- This plate closes the front of a robot's reach drive: it holds the ball screw's fixed bearing and the motor.
- Datum: the screw's axis, x sideways and y up, and the face of the bulkhead behind.
- Bulkhead: M10 threads at x ±188, y -63 and 53; 8 mm dowels at (-140, 0) and (20, -65). It is cut away behind the screw and the motor.
- Bearing: 75 mm across and 28 long, four M6 screws on 58. It comes from behind.
- Motor: axis at x 124, y 0; 80 mm square, with a cable socket that stands out 20 mm on the +x side. Its body lies behind the plate, and it is fitted from the front on a plate with four M8 screws, 60 x 116 apart.
- A light hood is fixed along the top.
- Load: 8 kN along the screw, both ways.
- Volume: 12 a year.

Bearing and motor share one plate, so the belt's pull stays within it. I laser-cut it from 20 mm S355, 400 x 150, and bore the bearing's seat on the mill: 75 mm wide and 12 deep from the back, with a 46 mm hole for the screw's end.

When the screw pulls the plate off the bulkhead, the plate spans 376 mm between its screws. The moment is 8 x 376 / 4 = 752 N m, and through the bearing's seat that makes about 140 MPa. S355 bears it well.

The motor's window is 109 x 90 mm and lies off centre, 62 mm to one side of the motor's axis and 47 to the other. The socket reaches 60 on the narrow side, so the motor goes in shifted by 15 mm and is then moved back. That keeps more steel at the plate's end.

Two M5 threads in the top edge take the hood.

The model, in CadQuery:

```python
"""Drive plate. The bulkhead's face is z = 0, and the screw's axis stands at x = 0, y = 1215 (REACH_AXIS_Z): take 1215 off each y to get the brief's."""

import math
import cadquery as cq

REACH_BELT = dict(small=24, large=72, teeth=100)
BELT_PITCH = 5
SMALL_PLATE_SLOTS = (60, 116)
REACH_SUPPORT = dict(od=75, pcd=58, screw=6, count=4, way=46, sunk=12)  # way: the hole in its plate; sunk: the depth of its seat there
HOOD_SCREWS_V = (-50, 50)
PLATE_T = 20
REACH_AXIS_Z = 1215
DRIVE_Z = (1138, 1288)
DRIVE_HALF = 200
DRIVE_SCREWS = [(v, z) for v in (-188, 188) for z in (1152, 1268)]
DRIVE_DOWELS = [(-140, 1215), (20, 1150)]
THREAD = {3: 0.5, 4: 0.7, 5: 0.8, 6: 1, 8: 1.25, 10: 1.5, 12: 1.75, 16: 2, 20: 2.5}
CORE = {3: 2.5, 4: 3.3, 5: 4.2, 6: 5, 8: 6.8, 10: 8.5, 12: 10.2, 16: 14, 20: 17.5}
CLEAR = {3: 3.4, 4: 4.5, 5: 5.5, 6: 6.6, 8: 9, 10: 11, 12: 13.5, 16: 17.5, 20: 22}
LEAD_IN = 0.5


def centres(small, large, teeth):
    """The distance at which a belt of stock length lies taut on its two pulleys."""
    step, apart = (large - small) * BELT_PITCH / (2 * math.pi), 200.0
    for _ in range(8):
        lean = math.asin(step / apart)
        apart = (BELT_PITCH * (teeth - (large + small) / 2) / 2 - step * lean) / math.cos(lean)
    return apart


REACH_MOTOR_AT = (centres(**REACH_BELT), REACH_AXIS_Z)


def block(xs, ys, round_by):
    """A block as thick as the plate, with rounded corners."""
    return (
        cq.Workplane("XY")
        .center(sum(xs) / 2, sum(ys) / 2)
        .rect(xs[1] - xs[0], ys[1] - ys[0])
        .extrude(PLATE_T)
        .edges("|Z")
        .fillet(round_by)
    )


v, z = REACH_MOTOR_AT
plate = block((-DRIVE_HALF, DRIVE_HALF), DRIVE_Z, 6).cut(block((v - 62, v + 47), (z - 45, z + 45), 15))

# A bored seat with its lead-in.
plate = (
    plate.faces("<Z")
    .workplane(origin=(0, z, 0))
    .cboreHole(REACH_SUPPORT["way"], REACH_SUPPORT["od"], REACH_SUPPORT["sunk"])
    .faces("<Z")
    .edges(cq.selectors.RadiusNthSelector(-1))
    .chamfer(LEAD_IN)
)

plate = (
    plate.faces(">Z")
    .workplane(origin=(0, z, PLATE_T))
    .polarArray(REACH_SUPPORT["pcd"] / 2, 180 / REACH_SUPPORT["count"], 360, REACH_SUPPORT["count"])
    .hole(REACH_SUPPORT["screw"])
)
plate = plate.faces(">Z").workplane(origin=(v, z, PLATE_T)).rarray(*SMALL_PLATE_SLOTS, 2, 2).hole(8)
plate = (
    plate.faces(">Z")
    .workplane(origin=(0, 0, PLATE_T))
    .pushPoints(DRIVE_DOWELS)
    .hole(8)
    .pushPoints(DRIVE_SCREWS)
    .hole(CLEAR[10])
)

hood_screws = [(x, 0) for x in HOOD_SCREWS_V]
plate = (
    plate.faces(">Y")
    .workplane(origin=(0, DRIVE_Z[1], PLATE_T / 2))
    .pushPoints(hood_screws)
    .hole(5, 12)
    .pushPoints(hood_screws)
    .hole(CORE[5], 12 + 3 * THREAD[5])
)

result = plate
```
